The supply conductors of a 200 A load center are clamped by one screw in each aluminium lug: six in the breaker, one at the neutral. Heights are in millimetres above the lug's seat.

- Thread M16 x 1.5, tightened with 28 N m by a key from the front.
- Breaker lugs: threaded from 28 to 44. The cable lies on a strap with its top at 10.5.
- Above a breaker lug at the line end the screw rises in a 16.8 mm bore. A plastic roof at 57.5 has a 14.5 mm hole for the key and must keep the screw in.
- Neutral lug: threaded from 23.5 to 33, cable floor at 6.
- Cables: 5.9 to 16 across. The screw must back out of the cable's way without leaving a breaker lug.
- 140,000 a year.

A headless screw suits both kinds of lug: it rises through the 16.8 mm bore, and the smaller key hole above still holds it captive.

Its length of 24 mm is set by two ends of travel. Backed out against the roof, its tip stands at 33.5 mm, 5.5 mm above the cable opening. Run right down onto the strap, it still has about 5 mm in the thread, so the thinnest cable is held too.

Aluminium matches the lugs. Screw and lug grow alike as they warm, and the clamping force of 28,000 / (0.2 × 16) = 8.8 kN changes little. Tin protects the surface.

At 140,000 a year the screw is cold headed: one blow sinks the socket into a slug, and the thread is then rolled from end to end. The socket is 8 mm across flats and 12 mm deep, so that the key's corners spread their load over half the screw's length. Chamfers of 1.2 mm at both ends help it start.

CAD program (build123d, mm):

```python
"""Lug screw. z = 0 is its socket end, not the lug's seat; its tip points down, to z = -24."""

from build123d import *

LUG_SCREW_D = 16
LUG_SCREW_L = 24
LUG_SOCKET = (8, 12)
LUG_SCREW_EDGE = 1.2
DOWN = (Align.CENTER, Align.CENTER, Align.MAX)
CUT = Mode.SUBTRACT
d = LUG_SCREW_D
length = LUG_SCREW_L
socket = LUG_SOCKET
edge = LUG_SCREW_EDGE

with BuildPart() as screw:
    Cylinder(d / 2, length, align=DOWN)
    chamfer(screw.edges().filter_by(GeomType.CIRCLE), edge)
    with BuildSketch():
        RegularPolygon(socket[0] / 2, 6, major_radius=False)
    extrude(amount=-socket[1], mode=CUT)

result = screw.part
```
